Ribs carry both ends of the fixed side guards on a wine press, and one pivot of the hinged flap next door. y counts from the drum's axis, z from the floor, in mm.

- Guard sheet, 1.5 stainless 304: its outside is upright at y 1,225 from z 1,657 to 1,350, then turns inward in seven facets of 118, each 7.5° further. Its top is folded 60 inward. The rib closes its end.
- A bracket on the frame's beam has M10 threads at y 915, z 636 and 692. The beam's top is at z 608.
- Flap pivot: an M10 screw at y 1,188, z 1,612.
- Load: about 30 kg in all, centred some 250 outside the bracket's threads.
- The drum's hatch sweeps a radius of 1,148 round z 1,612.
- Hosing and caustic.
- 80 a year: front and rear, left and right.

Everything this rib joins lies in one plane, so it is a flat plate: 5 mm stainless 304, laser cut with its holes. A flat plate has no hand, and one shape serves all four places.

The outer edge follows the guard's outside, so the sheet butts against the rib and is welded along its section. The inner edge runs 50 mm behind the facets. At the height of the drum's axis it still leaves 18 mm to the sweeping hatch.

That depth is ample for the weight: 30 × 9.81 × 250 / (5 × 50² / 6) = 35 MPa.

At the bottom, the plate leaves the line of the facets and drops to a foot about 50 mm wide, which brings it to the bracket's two threads. The foot ends 6 mm above the beam. Its 11 mm holes let the guard be lined up before the M10 bolts are tightened. The pivot's hole is closer, at 10.2 mm, to hold the flap in place.

CAD program (OpenSCAD, mm):

```openscad
// Guard rib.

$fn = 96;

BEAM_Z = 508;
BEAM_H = 200;
GUARD_Y = 1225;
GUARD_TOP = 1657;
GUARD_KNEE = 1350;
FACET_W = 118;
FACET_TURN = 7.5;
FACETS = 7;
GUARD_RIB_T = 5;
PIVOT_Y = 1188;
PIVOT_Z = 1612;
BRACKET_BOLTS = [[915, 636], [915, 692]];

GUARD_INNER_Y = GUARD_Y - 60;
BEAM_TOP = BEAM_Z + BEAM_H / 2;
RIB_W = 50;
CORNER_R = 4;
eps = 1;

// Points are [y, z]; each facet turns further inward on its way down.
function facet_way(k) = -[sin(FACET_TURN * (k + 1)), cos(FACET_TURN * (k + 1))];
function fold(k) = k == 0 ? [GUARD_Y, GUARD_KNEE] : fold(k - 1) + FACET_W * facet_way(k - 1);

FACET_POINTS = [for (k = [0:FACETS]) fold(k)];

// A point on a facet, so far below its upper fold.
function facet_point(k, down) = FACET_POINTS[k] + down * facet_way(k);

function left_normal(a, b) = [a.y - b.y, b.x - a.x] / norm(b - a);

// The line through points, moved to its left.
function beside(points, distance) =
    let (last = len(points) - 1,
         normals = [for (k = [0:last - 1]) left_normal(points[k], points[k + 1])])
    [for (k = [0:last])
        let (m = normals[max(k - 1, 0)], n = normals[min(k, last - 1)])
        points[k] + (m + n) * distance / (1 + m * n)];

edge = facet_point(5, 90);
inner = beside(FACET_POINTS, -RIB_W);

module outline() {
    polygon(concat(
        [[GUARD_INNER_Y, GUARD_TOP]],
        [for (i = [0:$fn / 4])
            let (a = 90 - i * 360 / $fn)
            [GUARD_Y - CORNER_R, GUARD_TOP - CORNER_R] + CORNER_R * [cos(a), sin(a)]],
        [for (k = [0:5]) FACET_POINTS[k]],
        [edge, [edge.x, BEAM_TOP + 6], [890, BEAM_TOP + 6], FACET_POINTS[FACETS]],
        [for (k = [FACETS:-1:0]) inner[k]]
    ));
}

// A hole along x through the rib.
module pierce(place, d) {
    translate([0, place.x, place.y])
        rotate([0, 90, 0])
            cylinder(d = d, h = GUARD_RIB_T + 2 * eps, center = true);
}

difference() {
    rotate([90, 0, 90])
        linear_extrude(height = GUARD_RIB_T, center = true)
            outline();
    for (p = BRACKET_BOLTS)
        pierce(p, 11);
    pierce([PIVOT_Y, PIVOT_Z], 10.2);
}
```
